A wheelchair's side arm swings on a fixed 25 mm pin. The part to be designed is the housing for the hinge's two plain bushes, at the arm's foot.

Datum: the pin's axis, at the arm's middle plane.

- The bushes are 28 mm outside and 15 mm long, with 1.5 mm flanges. One goes into each end, flange outward. The flanges run against steel faces 23.5 mm either side of the datum.
- Two aluminium plates of the arm, 6 mm thick, hold the part; their inner faces are 15 mm either side. Their holes are cut to suit it.
- One plate has a stop slot whose inner edge is 21.7 mm from the axis. At least 3 mm of plate must remain inside it.
- Loads: 114 N·m tipping the arm sideways, or 5.6 kN across the axis at the stop.
- 100 a year.

The running faces are 47 mm apart and the two flanges take 3 mm, so the sleeve is 44 mm long. Using that whole length sets the bushes' middles 29 mm apart. The 114 N·m then load each with 3.9 kN; a shorter sleeve would load them more.

The outside is 35.9 mm. This leaves a wall of almost 4 mm, enough to weld to 6 mm plates, and about 3.6 mm of plate inside the stop slot.

The material is 6061-T6, which welds to the aluminium plates. I turn the sleeve from tube with an undersize bore. Welding and heat treatment pull a thin ring out of round, and two bushes on one pin need a straight seat. The 28 mm bore is therefore cut to size last, right through the finished arm in one pass. Small chamfers at both mouths lead the bushes in.

CAD program (OpenSCAD, mm):

```openscad
// Root sleeve, about the pin's axis as z. One end lies on z = 0, so the arm's middle plane is at z = 22.

$fn = 96;

LEAD_IN = 0.5;
outside = 35.9;
bore = 28;  // the bushes' seat is bored in the welded arm
length = 44;

// Half section of (r, z), with a lead-in on every corner.
module section() {
    polygon([
        [outside / 2 - LEAD_IN, 0],
        [outside / 2, LEAD_IN],
        [outside / 2, length - LEAD_IN],
        [outside / 2 - LEAD_IN, length],
        [bore / 2 + LEAD_IN, length],
        [bore / 2, length - LEAD_IN],
        [bore / 2, LEAD_IN],
        [bore / 2 + LEAD_IN, 0]
    ]);
}

module sleeve() {
    rotate_extrude() section();
}

sleeve();
```
